A steel frame on a vehicle's deck holds pallets up at conveyor height. Six uprights join its foot plates to the two beams on which the pallet lies.

- Foot plate: steel, 10 thick; its top is the datum.
- Beam: square steel tube, 60 wide, underside 230 above the datum. Three uprights stand under each beam.
- Cross ties, 40 square and cut to suit, meet the inboard face of four of the six, centred 115 up.
- An M10 cap screw stands 41 outboard of each upright's axis. Its 16 mm head must stay within reach of a key.
- One upright may have to bear 7.6 kN, when an off-centre pallet rests mostly on it, plus 260 N sideways at its top in braking.
- The frame is painted and used indoors.
- Yearly need: 1,800.

At 1,800 a year and with plain ends, this is a piece of stock tube, sawn to 230 mm and welded at both ends. S235 is enough: 40 x 40 x 3 tube has 426 mm², so 7.6 kN gives 18 MPa. The sideways force adds 260 x 230 / 4,700 = 13 MPa, even if the top is taken as free.

The 40 mm width matches the ties, which then meet a face as wide as themselves. It also leaves 13 mm between the tube and the nearest screw head, for the weld and a key.

Foot plate and beam close both ends, and hot air trapped inside would blow through the last weld. A 5 mm vent, 60 mm from the foot, lets it out. It goes through one wall only, is turned inboard, and lies below the tie.

The part in FreeCAD (millimetres):

```python
"""Frame post."""

import FreeCAD as App
import Part
from FreeCAD import Vector

PLATE = 10
DECK_Z = 280
DECK_TOP = DECK_Z + PLATE
FRAME_TOP = 590
POST_SIDE, BEARER_SIDE, TUBE_WALL, TUBE_R = 40, 60, 3, 5
VENT = 5
FRAME_POST_LENGTH = FRAME_TOP - BEARER_SIDE - DECK_TOP - PLATE

VENT_FROM_END = 60


def rounded_bar(side, length, r):
    """Square bar along z from 0, with its long edges rounded."""
    bar = Part.makeBox(side, side, length, Vector(-side / 2, -side / 2, 0))
    return bar.makeFillet(r, [e for e in bar.Edges if e.BoundBox.ZLength > length / 2])


def square_tube(side, length):
    """Along z from 0, with a vent for welding in its -x wall."""
    outside = rounded_bar(side, length, TUBE_R)
    inside = rounded_bar(side - 2 * TUBE_WALL, length, TUBE_R - TUBE_WALL)
    vent = Part.makeCylinder(VENT / 2, side, Vector(0, 0, VENT_FROM_END), Vector(-1, 0, 0))
    return outside.cut(inside).cut(vent)


result = square_tube(POST_SIDE, FRAME_POST_LENGTH)
Part.show(result)
```
